Each corner of a small indoor robot's welded frame needs an upright. It stands between two threaded blocks, each 30 mm square and 15 mm thick. The lower block's top face is 171 mm above the floor and the upper block's underside is 339 mm above it. Horizontal 30 mm square tubes are joined to two adjacent sides, with their centres 186 and 333 mm above the floor. A caster hangs from the lower block. At worst the robot's whole weight, 1 kN, rests on this corner, up to 40 mm off the upright's axis. The robot works in dry rooms. 1,200 are needed a year.

The upright has to fill 339 - 171 = 168 mm between two square blocks and offer two flat sides to four tubes. Square tube does both with one saw cut at each end. I take 30 × 30 mm in S235, so its faces lie flush with the blocks. The tubes' upper and lower walls meet it on the flat, except the upper tubes' upper walls, which meet the flat of the upper block. Their side walls meet its rounded corners, of 4 mm radius, and there the weld has to fill a gap that opens from 0.5 to 4 mm. The seams to the blocks are welded first and ground flush on the two sides that take tubes: the upper tubes, from 318 to 348 mm, cover the seam at 339 mm, and the lower tubes' undersides lie at the one at 171 mm.

The wall is 2 mm. The section is about 214 mm², so 1 kN gives 5 MPa in compression. The 40 mm offset adds 40 N m, which on a section modulus of about 1,800 mm³ is 22 MPa. That is far below the yield of 235 MPa.

There are no holes: both threads are in the blocks. The post is powder-coated together with the frame after welding.

The part in build123d (millimetres):

```python
"""Post. It is drawn lying along x, with its middle at the origin; in the frame it stands upright."""

from build123d import *

THROUGH = 1000
DECK_Z = 352
TUBE, TUBE_WALL, TUBE_R = 30, 2, 4
CASTER_H = 156
CAP_H = 15
POST_TOP = DECK_Z + 2  # the upper block's top face, above the floor
POST_H = POST_TOP - CASTER_H - 2 * CAP_H
RIVET_NUT_D = 7
CUT = Mode.SUBTRACT


def level(z):
    """Sketch plane (x, y) at a height; it is extruded upward."""
    return Plane.XY.offset(z)


def circles(plane, d, spots=((0, 0),)):
    return [plane * Pos(a, b) * Face(Wire.make_circle(d / 2)) for a, b in spots]


def drill(plane, d, spots=((0, 0),), depth=None):
    """Holes square to a plane: right through, or to a depth under it."""
    extrude(circles(plane, d, spots), amount=-depth if depth else THROUGH, both=not depth, mode=CUT)


size = TUBE
length = POST_H
nuts = ()

with BuildPart() as part:
    with BuildSketch(Plane.YZ):
        RectangleRounded(size, size, TUBE_R)
        RectangleRounded(size - 2 * TUBE_WALL, size - 2 * TUBE_WALL, TUBE_R - TUBE_WALL, mode=CUT)
    extrude(amount=length / 2, both=True)
    if nuts:
        drill(level(size / 2), RIVET_NUT_D, [(x, 0) for x in nuts], TUBE_WALL)

result = part.part
```
